A pinion and a crank must turn as one in a spring motor that runs under water. Design the shaft that joins them. Heights in millimetres from the underside of the lower bearing plate:

- Lower bearing: plastic, bore 2.08, z 0 to 1.8.
- Pinion: bore 1.98, z 1.95 to 6.55.
- Upper bearing: plastic, bore 2.88, z 6.7 to 8.2.
- Crank: bore 1.98, z 8.5 to 12.5, pressed on last, from above, with the motor already shut.
- Both hubs need a definite stop and must not slip at 4.2 N·mm.
- Below the plate is a drum of radius 10, its axis 11 away. The shaft's lower end must stay reachable for a support during pressing.
- Worst load: 75 N sideways on the crank's pin, at z 13.9.
- Yearly need: 300,000.

The load decides the metal. At the crank's foot, 75 N acts 5.4 mm up on a 2 mm section: 75 x 5.4 / 0.785 = 516 MPa. Soft 304 would bend. Heading both ends down from 2.8 mm wire to 2.0 takes away half the section and hardens the steel where it is loaded, and it suits the volume.

The 2.8 mm middle is left as the upper journal, from z 6.55 to 8.5. Its two ends are also the stops, for the pinion from below and the crank from above, so no ring or extra shoulder is needed. Both seats are knurled to carry the torque.

The foot ends at z 0.15, just inside the lower plate. It lies beside the drum, not over it, so an anvil can reach it from below while the crank is pressed on. The shaft is 12.35 mm long, with 0.3 mm chamfers at both ends to lead it into its bores.

The model, in CadQuery:

```python
"""Output shaft. Knurled under the pinion and the crank, which stop on the two ends of its journal. Its foot stands clear of the drum, for the press's anvil.
The knurls are drawn plain; their crests stand 0.05 proud of the 2.0 seats.
Here z = 0 lies 7.4 above the underside of the lower bearing plate, so the foot is at z = -7.25."""

import cadquery as cq

END_PLAY = 0.15
GATE_ROOM = 0.3
CASE_Z, FLOOR_T, PLATE_T, CHAMBER_H, GEAR_ROOM_H = -13, 1.2, 1.2, 4.4, 5.8
SHAFT_CHAMFER = 0.3
OUTPUT_D, OUTPUT_JOURNAL_D = 2, 2.8
CRANK_HUB_H = 4
HUB_Z = -2.4
HUB_H = 9.9
LEVER_T = 2
LEVER_GAP = 0.4
CHAMBER_Z = CASE_Z + FLOOR_T
DECK_Z = CHAMBER_Z + CHAMBER_H
GEAR_Z = DECK_Z + PLATE_T + END_PLAY
GEAR_H = GEAR_ROOM_H - 2 * END_PLAY
HUB_TOP = HUB_Z + HUB_H
LEVER_Z = HUB_TOP - LEVER_T
CRANK_Z = LEVER_Z - LEVER_GAP - CRANK_HUB_H
GATED_H = GEAR_H - GATE_ROOM


def output_shaft_outline():
    r, c, journal_r = OUTPUT_D / 2, SHAFT_CHAMFER, OUTPUT_JOURNAL_D / 2
    foot, journal, top = DECK_Z + END_PLAY, GEAR_Z + GATED_H, CRANK_Z + CRANK_HUB_H
    return [(0, foot), (r - c, foot), (r, foot + c), (r, journal), (journal_r, journal), (journal_r, CRANK_Z), (r, CRANK_Z), (r, top - c), (r - c, top), (0, top)]


profile = output_shaft_outline()

result = cq.Workplane("XZ").polyline(profile).close().revolve(360, (0, 0, 0), (0, 1, 0))
```
